Operators start, stop and read the vehicle from this panel, and our fitters want to lift it out with everything wired to it.

It lies on a sloping steel top over an opening 88 mm down the slope and 299 across. M3 threads wait around the opening on a rectangle of 102 x 295. It carries:

- a touch screen, cut-out 80 x 132, bezel 88 x 138
- an emergency stop, 22.3 mm hole, 34 mm head, contacts 36 x 29 behind
- two push buttons, 22.3 mm holes, 27 mm collars
- a snap-in power switch, cut-out 22 x 29, bezel 26 x 35
- two 8 mm indicator lamps with 11 mm heads.

The stop must be easy to hit without touching its neighbours. Hands press with up to 100 N, and the panel is wiped with a damp cloth.

Everything behind the panel must pass an 88 x 299 opening, and that governs the layout. The plate is 115 x 308, so it covers the opening and its four 3.4 mm screw holes, with 6.5 mm of edge beyond their centres.

The screen sits in the middle. A push button stands 95 mm to each side, with a lamp below it at 90. The emergency stop goes near the vehicle's right end, on the left as one faces the panel, 131 from the middle, with the power switch above it. Its head clears the nearest button's collar by about 11 mm and the switch's bezel by 14. The switch's cut-out ends 148.5 from the middle, 1 mm inside the opening.

The material is 1.5 mm DC01, which suits the snap-in switch and spans 88 mm under a hand. It is laser-cut flat with no folds, its outer top edge is broken 0.3 mm, and it is powder coated all over.

The model, in build123d:

```python
"""Console panel: x runs down the slope, y to the vehicle's left, which is on the right as one faces the panel.
The middle of panel and opening is at x = 64, y = 0; the panel's back is z = 0."""

from build123d import *

SKIN = 1.5
EDGE_BREAK = 0.3  # on the cut edges that a hand meets, brushed on after the laser
RIGHT_LEFT = (-1, 1)
CLEAR = {3: 3.4, 4: 4.5, 5: 5.5, 6: 6.6, 8: 9}  # ISO 273 clearance holes
PANEL_S, PANEL_L, PANEL_W, PANEL_RIM = 64, 115, 308, 6.5
SCREEN_CUT = (80, 132)
BARREL_HOLE = 22.3
STOP_AT = (78, -131)
POWER_AT = (34, -134)
BUTTON_S = 57
BUTTON_Y = 95
PILOT_S = 92
PILOT_Y = 90
PILOT_D = 8
ROCKER_CUT = (22, 29)


def grid(across, along):
    return [(i * across / 2, k * along / 2) for i in (-1, 1) for k in (-1, 1)]


def holes(points, d):
    """Round holes in the open sketch."""
    with Locations(*points):
        Circle(d / 2, mode=Mode.SUBTRACT)


PANEL_SCREWS = [(PANEL_S + s, y) for s, y in grid(PANEL_L - 2 * PANEL_RIM, PANEL_W - 2 * PANEL_RIM)]
edge_break = EDGE_BREAK

with BuildPart() as panel:
    with BuildSketch():
        with Locations((PANEL_S, 0)):
            RectangleRounded(PANEL_L, PANEL_W, 3)
            Rectangle(*SCREEN_CUT, mode=Mode.SUBTRACT)
        with Locations(POWER_AT):
            Rectangle(*ROCKER_CUT, mode=Mode.SUBTRACT)
        holes([STOP_AT] + [(BUTTON_S, s * BUTTON_Y) for s in RIGHT_LEFT], BARREL_HOLE)
        holes([(PILOT_S, s * PILOT_Y) for s in RIGHT_LEFT], PILOT_D + 0.2)
        holes(PANEL_SCREWS, CLEAR[3])
    extrude(amount=SKIN)
    if edge_break:
        chamfer(panel.faces().sort_by(Axis.Z)[-1].outer_wire().edges(), edge_break)

result = panel.part
```
